Pruning shears have two crossing levers on a bolt. This piece is the lower grip and holds the cutting jaw. Millimetres from the pivot: X to the tip, Y to the upper grip, Z to the bolt head.

- Jaw: Z 0 to 3.4. Its tang bears on this piece at (-51.6, -15.0), sloping 11° down toward the pivot.
- Rivet at (-29, -11.7): 4.6 diameter above Z 0, 5.4 below.
- Bolt: 8.25 square neck, 1.7 long; 14.5 head seated at Z 5.4.
- Upper lever: opens 40°. Its 12.3 radius cheek, Z -3.4 to -5.4, must swing free. Its jaw stops on a line from (-11.7, -15.5) to (-9.2, -22).
- Spring, 14 diameter, stands on the jaw at (-26, -5.5); stay below it.
- Wire loop, pivoted at (-123.7, 3.2), 13.1 wide and 30.9 long inside: holds the tail, and frees after about 1° more squeeze.
- Hand: 300 N, 110 behind the pivot; bare and wet.
- 100,000 a year.

The grip must carry 300 N into the jaw: 300 x 110 / 52 = 635 N on the tang's end and 335 N at the bolt. A channel pressed from 2 mm S355 sheet does this lightly, and 100,000 a year pays for the dies. It is pierced after forming, then curled and powder coated against wet. The cheek's square hole, its seat under the bolt's head and its face on the jaw are masked, and greased instead: 0.06 mm of powder on each side would close the hole to 8.23 mm, too small for the bolt's neck.

- **Head:** 12.3 mm wide. The near wall runs on into a round cheek with an 8.35 mm square hole, which keys the bolt. The far wall is cut away for the other lever's cheek.
- **Web:** its front end is cut along the given line, as the opening stop.
- **Rivet holes:** 4.6 mm in the near wall and 5.6 mm in the far one, so the shoulder passes through to the jaw.
- **Grip:** up to 15 mm wide, with rims turned in to a 3 mm slot, which turns the sheet's edges away from the fingers.
- **Tail:** 12.2 mm wide, to pass inside the loop. Its back lies about 31 mm from the loop's pivot where the loop rests and 33 mm at the end, so the loop can't slip off unsqueezed.

The part in CadQuery (millimetres):

```python
"""Lower handle."""

from math import cos, radians, sin
import cadquery as cq

CHEEK_R = 12.3
JAW = 3.4
SQUARE = 8.35
NECK_R = 1
SPRING_FOOT, SPRING_LEAN = (-26, -5.5), 4.5
SPRING_D = 14
SPRING_WIRE = 1.1
SPRING_PLACE = cq.Location(cq.Vector(*SPRING_FOOT, 0), cq.Vector(0, 0, 1), -SPRING_LEAN)
LOWER_RIVET = (-29, -11.7)
RIVET_D = 4.6  # the shank swells and fills its holes as it is set
SHOULDER_HOLE = 5.6
SHEET = 2
CHANNEL_PLAY = 1.5
RIM_GAP = 0.1
CURL_R, LIP = 4, 0.3
SLOT_W = 3
SLOT_FLARE = 12
LOWER_SLOT = (-116, -53)
CHEEK_FACE = JAW + SHEET
CHANNEL_W, CHANNEL_R = 2 * CHEEK_FACE + CHANNEL_PLAY, 3.5
LOWER_BACK = [(-123, -30), (-121, -29.5), (-118.5, -28.1), (-115, -26.3), (-108, -23.5), (-99.5, -20.6), (-88, -17.7), (-76.5, -16),
              (-66.5, -15.6), (-56.5, -16.3), (-45, -18.6), (-36, -21), (-31, -21.7), (-26, -21.3), (-20, -20.5), (-12, -19.5), (14, -16)]
LOWER_CURL = [(-125.5, -18.6), (-120, -18.2), (-115.5, -16.9), (-106, -13.3), (-94.5, -10), (-83, -7.6), (-71, -6.1), (-57, -5),
              (-50, -4.2), (-44, -2.8), (-38, 0.5), (-30, 7), (-12, 18), (16, 23)]
LOWER_RIM = [(-131, -22.2), (-124, -20.2), (-110, -13), (-90, -3.3), (-41.5, -3.3)]
LOWER_NECK, LOWER_FRONT, LOWER_CHEEK_ARC = (-15.3, -4.3), [(-9.5, -17.3), (-12, -19), (-12.3, -21)], (170, -63)
HEAD_SECTION = (CHANNEL_W, CHANNEL_R, CHANNEL_PLAY / 2)
GRIP_W = 15
FRONT_SECTIONS = [(-50, GRIP_W, 4, 0), (-36, *HEAD_SECTION), (15, *HEAD_SECTION)]
LOWER_SECTIONS = [(-124, 12.2, 5.8, 0), (-112, 12.2, 4.8, 0), (-72, GRIP_W, 4.8, 0), *FRONT_SECTIONS]
FORM_REACH, LOFT_STEPS = 24, 64  # the uncurled form that bounds the slot's cut reaches this far past the pivot
WEB_SLIT = 1.5
WEB_END = [(-11.7, -15.5), (-9.2, -22)]  # the web's end lies flat on the back of the upper lever's jaw as the opening stop


def by_spring(across, along):
    """A point measured from the middle of the spring's lower seat."""
    return (SPRING_PLACE * cq.Location(cq.Vector(across, along, 0))).toTuple()[0][:2]


FAR_WALL_CUT = [(-19, 15), (-19, -5.5), (-14.5, -7), *WEB_END, (15, -22), (15, 15)]


def blend(rows, x):
    """The sizes at x, eased from one row to the next."""
    a, b = next((a, b) for a, b in zip(rows, rows[1:]) if x <= b[0])
    t = (x - a[0]) / (b[0] - a[0])
    return [u + (v - u) * t * t * (3 - 2 * t) for u, v in zip(a[1:], b[1:])]


def spline_edge(points):
    return cq.Edge.makeSpline([cq.Vector(*p, 0) for p in points])


def crossing(curve, x):
    """Where the curve passes x, and the curve's direction there."""
    before, after = 0.0, 1.0
    for _ in range(40):
        middle = (before + after) / 2
        if curve.positionAt(middle).x < x:
            before = middle
        else:
            after = middle
    return curve.positionAt(after), curve.tangentAt(after)


def handle_form(back, sections, wall=0, curl=None):
    """A handle's solid form with its domed tail, or with wall its hollow."""
    crest, slices = spline_edge(back), []
    top = spline_edge(curl or [(x, FORM_REACH) for x in (-150, 20)])
    rim_r = CURL_R - wall
    for k in range(LOFT_STEPS + 1):
        spot, way = crest.positionAt(k / LOFT_STEPS), crest.tangentAt(k / LOFT_STEPS)
        width, radius, offset = blend(sections, spot.x)
        plane = cq.Plane(origin=(spot.x, spot.y, -offset), xDir=(0, 0, -1), normal=(1, 0, 0))
        end, end_way = crossing(top, spot.x)
        low, high = wall / way.x, end.y - spot.y - wall / end_way.x
        slices.append((plane, width / 2 - wall, radius - wall, low, high))

    profiles = [
        cq.Workplane(plane)
        .moveTo(r - half, low)
        .lineTo(half - r, low)
        .tangentArcPoint((r, r))
        .lineTo(half, high - rim_r)
        .tangentArcPoint((-rim_r, rim_r))
        .lineTo(rim_r - half, high)
        .tangentArcPoint((-rim_r, -rim_r))
        .lineTo(-half, low + r)
        .tangentArcPoint((r, -r))
        .close()
        .val()
        for plane, half, r, low, high in slices
    ]

    plane, half, r, low, high = slices[0]
    tail = (
        cq.Workplane(plane)
        .moveTo(0, low)
        .lineTo(half - r, low)
        .tangentArcPoint((r, r))
        .lineTo(half, high - rim_r)
        .tangentArcPoint((-rim_r, rim_r))
        .lineTo(0, high)
        .close()
        .revolve(180, (0, 0, 0), (0, 1, 0))
    )
    return cq.Workplane(obj=cq.Solid.makeLoft(profiles)).union(tail)


def channel(back, sections, outline, curl, slot):
    """A handle before it is pierced."""
    rear, front = slot
    plan = [(-140, GRIP_W), (rear - SLOT_FLARE, GRIP_W / 2), (rear, SLOT_W / 2), (front, SLOT_W / 2), (front + SLOT_FLARE, GRIP_W / 2), (-30, GRIP_W)]
    opening = (
        cq.Workplane("XZ")
        .polyline(plan[::-1] + [(x, -z) for x, z in plan])
        .close()
        .extrude(2 * FORM_REACH, both=True)
        .intersect(handle_form(back, sections, SHEET + LIP))
    )
    return (
        handle_form(back, sections, 0, curl)
        .intersect(outline.extrude(CHANNEL_W, both=True))
        .cut(handle_form(back, sections, SHEET, curl))
        .cut(opening)
    )


def on_cheek(angle):
    return CHEEK_R * cos(radians(angle)), CHEEK_R * sin(radians(angle))


def lower_outline():
    start, end = LOWER_CHEEK_ARC
    seat = by_spring(-SPRING_D / 2, -RIM_GAP), by_spring(SPRING_D / 2 - SPRING_WIRE / 2, -RIM_GAP)
    cheek_x, cheek_y = on_cheek(start)
    return (
        cq.Workplane("XY")
        .moveTo(*seat[1])
        .lineTo(*seat[0])
        .tangentArcPoint(LOWER_RIM[-1], relative=False)
        .polyline(
            [*LOWER_RIM[-2::-1], (LOWER_RIM[0][0], -35), (LOWER_FRONT[-1][0], -35), *LOWER_FRONT[::-1], on_cheek(end)],
            includeCurrent=True,
        )
        .threePointArc(on_cheek((start + end) / 2), (cheek_x, cheek_y))
        .spline(
            [LOWER_NECK, seat[1]],
            tangents=[(-cheek_y, cheek_x), (seat[0][0] - seat[1][0], seat[0][1] - seat[1][1])],
            includeCurrent=True,
        )
        .close()
    )


far_wall_cut = (
    cq.Workplane("XY", origin=(0, 0, WEB_SLIT))
    .polyline(FAR_WALL_CUT)
    .close()
    .moveTo(*LOWER_RIVET)
    .circle(SHOULDER_HOLE / 2)
    .extrude(-CHANNEL_W)
)
square_hole = cq.Workplane("XY").rect(SQUARE, SQUARE).extrude(CHANNEL_W).edges("|Z").fillet(NECK_R)
rivet_hole = cq.Workplane("XY").moveTo(*LOWER_RIVET).circle(RIVET_D / 2).extrude(CHANNEL_W)

handle = (
    channel(LOWER_BACK, LOWER_SECTIONS, lower_outline(), LOWER_CURL, LOWER_SLOT)
    .cut(far_wall_cut)
    .cut(square_hole)
    .cut(rivet_hole)
)

result = handle
```
